This part joins a castor to the end of a low chassis leg that rolls under hospital beds. The leg is a 40 x 40 x 3 mm steel tube, and the castor's axis stands 90 mm beyond its end, on the same centre line. The wheel trails 36 mm from that axis. The castor has an M12 stem 25 mm long, and its head must seat level with the tube's top face. Nothing may rise more than 45 mm above that face, because the bed's undercarriage is close. Allow 800 N on one castor when it hits a door sill. The stand is wiped with disinfectant every day. With four in each machine, 3,200 are made a year.

If the castor's head is to sit level with the tube's top, the link between them must lie above both. A plain length of 40 x 25 mm flat bar does that. It is as wide as the tube and rises only 25 mm.

The bar is 150 mm long: 25 mm beyond the stem, 90 mm to the tube's end and 35 mm on top of the tube for the weld. With the wheel turned outward, 800 N x (90 + 36) mm gives 101 N m at the tube's end, and with a section modulus of 40 x 25² / 6 = 4,170 mm³ the stress is 24 MPa. Thinner bar would carry the load, but 25 mm gives the whole stem its thread, and no nut is needed on top.

S235 bar is sawn, drilled and tapped M12 right through. It is tumbled to break the sawn edges and powder-coated with the leg, with the thread masked.

The model, in CadQuery:

```python
"""Castor bar. The origin lies on the stem's axis, halfway up the bar; the tube's top face is at z = -12.5, and its end at y = 90."""

import cadquery as cq

LEG = 40

result = (
    cq.Workplane("ZX", origin=(0, -25, 0))
    .rect(25, LEG)
    .extrude(125 + 25)
    .faces("<Z")
    .workplane(origin=(0, 0, 0))
    .cskHole(12, 12 + 0.6, 90)
)
```
